Join a gear motor's 8 mm stainless shaft to a 10 mm stainless shaft in line with it, so that the two can be parted with hand tools. The 10 mm shaft has only one bush, near its far end, and relies on this joint to stay in line. The shafts' ends lie 1 mm apart, and each has a flat 0.5 mm deep. The motor's housing begins 15 mm from the 10 mm shaft's end, and a seal sleeve and screw heads stand 3 mm proud of it. The joint passes 4.3 N m, and 6.6 N m at peak, at 480 rpm under sea water. Neighbouring rods leave a free radius of 32 mm. One robot has one, so 20 a year are made.

The 10 mm shaft has only one bush of its own, so this joint must hold it in line. I turn a rigid sleeve from nickel aluminium bronze CW307G and cut both bores in one chucking. This bronze withstands sea water and does not gall on stainless shafts. Brass C360 machines more easily, but loses its zinc in sea water, faster still against stainless steel, and the screws' threads would weaken. The bronze is tougher to cut and wants carbide tools, which matters little at 20 a year.

The sleeve is 21 mm long: 10 mm on each shaft and the 1 mm between them. The step between the bores stops the larger shaft, and 1 mm stays free before the seal sleeve and the screw heads. One M5 set screw bears on each flat. The screw's flat end is 3.5 mm across, narrower than either flat, so it bears at most 1.75 mm off centre. Friction aside, the peak of 6.6 N m loads each screw with about 3.8 kN. That is the joint's weak point; it needs threadlocker and a torque test.

The outside is 50 mm, which leaves long threads for the screws. Four 13 mm holes between bore and rim take out weight.

CAD program (FreeCAD, mm):

```python
"""Coupling, of nickel aluminium bronze CW307G. z = 0 is the sleeve's end on the 10 mm shaft, and that shaft's own end lies at z = 10.

JACK_FROM_X and COUPLING_FROM are where shaft and sleeve begin, from the robot's middle; only the second has its sign.
"""

import FreeCAD as App
import Part
from FreeCAD import Vector

LEAD_IN = 0.5
JACK_D, JACK_FROM_X = 10, 63
COUPLING_FROM, COUPLING_L, COUPLING_D = -73, 21, 50
COUPLING_HOLES = (16, 13)

COUPLING_SCREWS = (COUPLING_FROM + 5, COUPLING_FROM + COUPLING_L - 5)
MOTOR_SHAFT_D = 8

outside = COUPLING_D / 2
jack = JACK_D / 2
motor = MOTOR_SHAFT_D / 2
step = -JACK_FROM_X - COUPLING_FROM

# Half the section of the turned piece, corners chamfered
points = [
    Vector(outside - LEAD_IN, 0, 0),
    Vector(outside, 0, LEAD_IN),
    Vector(outside, 0, COUPLING_L - LEAD_IN),
    Vector(outside - LEAD_IN, 0, COUPLING_L),
    Vector(motor + LEAD_IN, 0, COUPLING_L),
    Vector(motor, 0, COUPLING_L - LEAD_IN),
    Vector(motor, 0, step + LEAD_IN),
    Vector(motor + LEAD_IN, 0, step),
    Vector(jack, 0, step),
    Vector(jack, 0, LEAD_IN),
    Vector(jack + LEAD_IN, 0, 0),
]
section = Part.Face(Part.makePolygon(points + points[:1]))
coupling = section.revolve(Vector(0, 0, 0), Vector(0, 0, 1), 360)

holes = [
    Part.makeCylinder(5 / 2, COUPLING_D / 2, Vector(COUPLING_D / 2, 0, x - COUPLING_FROM), Vector(-1, 0, 0))
    for x in COUPLING_SCREWS
]
for angle in (45, 135, 225, 315):
    hole = Part.makeCylinder(COUPLING_HOLES[1] / 2, COUPLING_L + 2, Vector(COUPLING_HOLES[0], 0, -1))
    holes.append(hole.rotated(Vector(0, 0, 0), Vector(0, 0, 1), angle))

result = coupling.cut(holes)
Part.show(result)
```
